A linear actuator raises the brush deck of a floor scrubber through a lever on the lift arm. Design that lever. Lowered, the deck must float on the floor and not be held by the actuator.

Coordinates from the arm's pivot: x aft along the arm, y square to it, upward.

- The arm's cross tube, steel, Ø25, is centred at (40, 0); the lever is fixed to it.
- The actuator's Ø10 pin stands at (0, 54) with the deck raised. It pushes forward with 750 N, 1,000 N peak.
- From there the pin needs 17 mm of free travel aft.
- The actuator's fork leaves a 5.76 mm gap.
- A spring of 2.5 mm wire hooks on at (0, 88) and pulls aft with up to 137 N.
- Spray and detergent.
- Yearly need: 400.

The floating deck decides the shape: the pin gets a slot, not a hole. Its forward end takes the push when lifting. Once the brushes stand on the floor the pin runs aft, and the lever is free.

The fork's 5.76 mm gap allows 4.76 mm plate with 0.5 mm each side. S235 welds to the tube, and laser cutting gives slot, tube hole and spring eye in one blank, which is powder coated with the arm.

The slot is 10.3 mm wide, with 9.3 mm of metal ahead of the pin. The arm below it is 26 mm wide and bends round to a 37 mm ring on the tube. At that ring's edge, 1,000 N × 46 mm on a 536 mm³ section gives 86 MPa, ignoring the spring, which relieves it.

A 14 mm wide horn carries the 5 mm spring eye above the slot, clear of the fork.

The model, in CadQuery:

```python
"""Deck lever. The spring that presses the brushes down hooks into its horn."""

import math
import cadquery as cq

THICK = 4.76
PIN_D = 10
PIN_PLAY = 0.3
TORQUE_TUBE, TORQUE_AT, LEVER, LEVER_WIDTH, LEVER_HEAD = (25, 4), 40, 54, 26, 20  # the tube's diameter and wall, its distance from the pivot, the pin's height, the arm's width and the head's height
DECK_SLOT = (17, 0)
DECK_SPRING_R = 88
HOOK_EYE = (5, 14)


def arm(knee, radius):
    """A strip of even width along a middle line with a bend."""
    half = LEVER_WIDTH / 2
    turn = math.atan2(TORQUE_AT, knee)
    miter = half * math.tan(turn / 2)
    dx, dy = half * math.cos(turn), half * math.sin(turn)
    inner, outer = (half, knee + miter), (-half, knee - miter)
    return (
        cq.Workplane("XY")
        .polyline([(half, LEVER), inner, (TORQUE_AT + dx, dy), (TORQUE_AT - dx, -dy), outer, (-half, LEVER)])
        .close()
        .extrude(THICK)
        .edges("|Z").edges(cq.selectors.NearestToPointSelector((*inner, THICK / 2)))
        .fillet(radius - half)
        .edges("|Z").edges(cq.selectors.NearestToPointSelector((*outer, THICK / 2)))
        .fillet(radius + half)
    )


def lever_blank(lost, tilt):
    """About the arm's pivot, with x aft along the arm. The actuator's pin lifts at the slot's front end, and runs on into the slot once the tool stands on the floor."""
    width = PIN_D + PIN_PLAY
    head = cq.Workplane("XY", origin=(0, LEVER, 0)).transformed(rotate=(0, 0, tilt)).center(lost / 2, 0)
    torque = cq.Workplane("XY", origin=(TORQUE_AT, 0, 0))
    return (
        arm(LEVER - 34, 24)
        .union(head.slot2D(lost + LEVER_WIDTH + 3, LEVER_HEAD).extrude(THICK))
        .union(torque.circle(TORQUE_TUBE[0] / 2 + 6).extrude(THICK))
        .cut(torque.circle((TORQUE_TUBE[0] + 0.3) / 2).extrude(THICK))
        .cut(head.slot2D(lost + width, width).extrude(THICK))
    )


eye, horn = HOOK_EYE
spring_horn = (
    cq.Workplane("XY")
    .moveTo(-horn / 2, LEVER + 6)
    .lineTo(horn / 2, LEVER + 6)
    .lineTo(horn / 2, DECK_SPRING_R)
    .threePointArc((0, DECK_SPRING_R + horn / 2), (-horn / 2, DECK_SPRING_R))
    .close()
    .extrude(THICK)
)
lever = (
    lever_blank(*DECK_SLOT)
    .union(spring_horn)
    .cut(cq.Workplane("XY").center(0, DECK_SPRING_R).circle(eye / 2).extrude(THICK))
)

result = lever
```
